- First wheel of a clockwork train. It takes the spring's torque from the arbor to a pinion at 58:7. Datum: the arbor's shoulder, z up.
- Arbor seat: 4.8 mm round with one flat 1.9 from the axis. The shoulder under it is 5.4 across.
- Pinion: 7 leaves, module 0.5, 25° pressure angle, shifted +0.25, tip 4.6 mm, 16.25 mm from the arbor.
- In winding the pinion tips away, then drops back into mesh.
- Below: spring coils, 0.4 mm under the shoulder.
- Above: another wheel, 2.3 mm over the shoulder.
- Torque 77 N mm at most, at up to about 30 rpm.
- Light oil, dry rooms; 50,000 a year.

With 58 teeth at module 0.5 the tooth load is 77/14.5 = 5.3 N. That is little enough for plain zinc-coated steel strip, so hole and teeth are blanked at one stroke with no cutting.

I take 0.7 mm thickness. A tooth is about 1.15 mm thick at its root and 1.18 mm high, so even a load at the tip gives 6 x 5.3 x 1.18 / (0.7 x 1.15²), about 40 MPa.

The teeth are shifted by -0.25 to match the pinion, which keeps the 16.25 mm distance. The tip circle comes to 29.85 mm.

The hole copies the arbor's flatted round with 0.02 mm a side, so the flat carries the torque and the arbor can be staked tight over the face.

CAD program (CadQuery, mm):

```python
"""Main gear."""

import math
import cadquery as cq

SLIP = 0.02
MODULE, PRESSURE, BACKLASH, SHIFT, ADDENDUM = 0.5, 25, 0.06, 0.25, 1.1
MAIN_Z = 58
MAIN_T = 0.7
GEAR_SEAT = 4.8
GEAR_FLAT = 1.9


def polar(length, angle):
    return length * math.cos(math.radians(angle)), length * math.sin(math.radians(angle))


def gear(teeth, shift):
    """An involute outline with its first tooth on +x, undercut as a hob leaves it."""
    alpha, pitch = math.radians(PRESSURE), MODULE * teeth / 2
    base, root = pitch * math.cos(alpha), pitch - (1.25 - shift) * MODULE
    tip = pitch + (ADDENDUM + shift) * MODULE

    def half(r):
        roll, along = math.acos(min(base / r, 1)), math.sqrt(max(r * r - root * root, 0))
        flank = (MODULE * (math.pi / 4 + shift * math.tan(alpha)) - BACKLASH / 2) / pitch + math.tan(alpha) - alpha - math.tan(roll) + roll
        hob = (MODULE * (math.pi / 4 - 1.25 * math.tan(alpha)) + BACKLASH / 2) / pitch + abs(math.atan(along / root) - along / pitch)
        return math.degrees(min(flank, math.pi / teeth - hob))

    radii = [root + (tip - root) * k / 5 for k in range(6)]
    outline = cq.Workplane("XY").moveTo(*polar(root, -half(root)))
    for middle in (360 * k / teeth for k in range(teeth)):
        up, down = ([polar(r, middle + side * half(r)) for r in radii] for side in (-1, 1))
        outline = (
            outline.spline(up[1:], includeCurrent=True)
            .threePointArc(polar(tip, middle), down[-1])
            .spline(down[-2::-1], includeCurrent=True)
            .threePointArc(polar(root, middle + 180 / teeth), polar(root, middle + 360 / teeth - half(root)))
        )
    return outline.close()


def gear_seat(grow=0):
    """The round with one flat that drives the main gear."""
    radius, flat = GEAR_SEAT / 2 + grow, GEAR_FLAT + grow
    x = math.sqrt(radius**2 - flat**2)
    return cq.Workplane("XY").moveTo(-x, flat).threePointArc((0, -radius), (x, flat)).close()


wheel = gear(MAIN_Z, -SHIFT).extrude(MAIN_T).cut(gear_seat(SLIP).extrude(MAIN_T))

result = wheel
```
